- Guides the moving iron core inside a breaker's trip coil, insulates it from the winding and stops it at the top.
- Datum: upper face of the frame's lower arm, on the coil's axis; up positive.
- A fixed iron core stands on the arm: 5.5 mm thick up to 2.8 mm, then 5.4 mm up to 7 mm.
- The moving core is 5.1 mm thick and 8.3 mm long. At rest its top is at 18.7 mm; it is drawn down 3.2 mm and springs back.
- A 1.5 mm pin rises from its top and moves with it.
- The coil is 7.8 mm inside. The washers at its ends and the frame's upper arm, from 17.5 to 18.7 mm, have 7.7 mm holes.
- A rib of the case lies at 19.6 mm.
- Yearly: 1,000,000. The coil gets warm.

Between the 5.5 mm core and the 7.7 mm holes there is about 1 mm for wall and clearance on each side. That suits a moulded tube in PBT-GF30 V0, which insulates, is not magnetic and keeps its size in the warmth.

The bore is 5.6 mm at the foot, where it slips over the fixed core, and narrows to 5.3 mm at the top. The taper lets the mould's core pin out, and it guides the moving core most closely in its rest position. The outside tapers the other way, from 7.6 mm at the top to 7.24 mm at the open end.

A 0.8 mm end wall at 18.7 mm is the upper stop. Its 1.7 mm hole lets the pin through. The whole tube is 19.5 mm long, so frame and rib shut it in with 0.1 mm of play, and it needs no fastening.

CAD program (OpenSCAD, mm):

```openscad
// Core tube. Slips over the fixed core, and is shut in between the frame's lower arm and a rib in each half of the case.

$fn = 96;

PLAY = 0.1;
TUBE_D = 7.6;
CORE_D = 5.5;
POLE_SEAT = 2.8;
POLE_L = 7;
STROKE = 3.2;
RESIDUAL_GAP = 0.2;
PLUNGER_L = 8.3;
TUBE_END = 0.8;
TUBE_L = POLE_L + STROKE + RESIDUAL_GAP + PLUNGER_L + TUBE_END;
PULL_D = 1.5;

room = TUBE_L - TUBE_END;
hole = PULL_D / 2 + PLAY;
r = (CORE_D + PLAY) / 2;

rotate_extrude()
    polygon([
        [r, 0],
        [TUBE_D / 2 - 0.18, 0],
        [TUBE_D / 2, TUBE_L],
        [hole, TUBE_L],
        [hole, room],
        [r - 0.15, room],
        [r, POLE_SEAT]
    ]);
```
